At the front of a small air cylinder the push rod has to pass out through a seal. Datum: the rear face of the circlip that keeps this piece in; depths rearward, sizes in mm.
- Housing: bore 16 to depth 1.8, then 14 to 9.5, then the 12 mm cylinder.
- Return air enters the 14 mm bore through a 2 mm hole centred at 8.2 and must flow on into the cylinder.
- The piston's bumper, 8.5 across, must be stopped at 9.
- The rod is 5.94 across, moves 5 and is guided elsewhere; this piece must follow it.
- Seals: O-ring 11 x 1.5 in the housing, U-cup 6 x 9 x 2 on the rod.
- Air at 6 bar, about 75 N forward; 1,000 a year.

Because the rod has its own guide, the holder must give way sideways. It is 13.85 mm across in the 14 mm bore, rides on its O-ring and centres on the rod through a 6 mm bore.

A front rim, 15.85 mm across and 1.5 mm thick, sits between the housing's step and the circlip with 0.3 mm of end play. Air pressure holds it forward.

The rear 2.4 mm are turned down to 11 mm. That leaves an annular channel 1.5 mm wide in front of the air hole, and the end face still stops the bumper at 9 mm.

The two seals lie one over the other to save length: the O-ring's groove has an 11.6 mm root and the U-cup's is 9 mm, so 1.3 mm of metal remains between them. Turning from 6061 in one chucking keeps that wall even, and hard anodising protects the bore.

CAD program (FreeCAD, mm):

```python
"""Rod holder. Origin: the front face, which lies on the circlip; z points forward, so depths are negative."""

import FreeCAD as App
import Part
from FreeCAD import Vector

FLOAT = 0.15  # play in the housing's bore, taken off the holder, which floats on its O-ring and centres on the rod; anodising takes up 0.05 of it
BREAK = 0.3  # small lead-in chamfer
EDGE = 0.2  # broken edge
GLAND_W = {1: 1.3, 1.5: 2}  # groove width by O-ring cord
SQUEEZE = 0.2  # of the O-rings, which all stand still
PACKING_PLAY = 0.4
GUIDE_D = 62
PASSAGE = 6
RIM_T = 1.5  # the rim, between the housing's step and the circlip
HOLDER_D = 14
HOLDER_L = 9
SMALL_RING_BORE = 16
HOLDER_BOSS, HOLDER_BOSS_L = 11, 2.4  # the return air passes round it
HOLDER_GASKET, HOLDER_GASKET_Z = (11, 1.5), 3.4
ROD_SEAL, ROD_SEAL_Z = (6, 9, 2), 3


def half_section(*outline):
    """The half section of a turned piece from its corners, as (diameter, z)."""
    points = [Vector(d / 2, 0, z) for d, z in outline]
    return Part.Face(Part.makePolygon(points + points[:1]))


def gland(sealed, ring, z, inside=False):
    """An O-ring's groove as (root diameter, front, width); sealed is the diameter that the ring bears on."""
    room = ring[1] * (1 - SQUEEZE)
    return round(sealed + (2 * room if inside else -2 * room), 1), z, GLAND_W[ring[1]]


def packing_gland(packing, z, inside=False):
    """A packing's groove as (root diameter, front, width)."""
    bore, outside, width = packing
    return outside if inside else bore, z, width + PACKING_PLAY


def inner_groove(d, z, width):
    return Part.makeCylinder(d / 2, width, Vector(0, 0, -z - width))


def outer_groove(d, z, width):
    section = half_section((d, -z), (GUIDE_D, -z), (GUIDE_D, -z - width), (d, -z - width))
    return section.revolve(Vector(0, 0, 0), Vector(0, 0, 1), 360)


HOLDER_GLAND = gland(HOLDER_D, HOLDER_GASKET, HOLDER_GASKET_Z)
ROD_GLAND = packing_gland(ROD_SEAL, ROD_SEAL_Z, inside=True)

d, rim, rear = HOLDER_D - FLOAT, SMALL_RING_BORE - FLOAT, HOLDER_L - HOLDER_BOSS_L
holder = half_section(
    (PASSAGE, 0), (rim, 0), (rim, EDGE - RIM_T), (rim - 2 * EDGE, -RIM_T), (d, -RIM_T), (d, BREAK - rear), (d - 2 * BREAK, -rear),
    (HOLDER_BOSS, -rear), (HOLDER_BOSS, -HOLDER_L), (PASSAGE + 2 * BREAK, -HOLDER_L), (PASSAGE, BREAK - HOLDER_L),
).revolve(Vector(0, 0, 0), Vector(0, 0, 1), 360)
holder = holder.cut(outer_groove(*HOLDER_GLAND))
holder = holder.cut(inner_groove(*ROD_GLAND))

result = holder
Part.show(result)
```
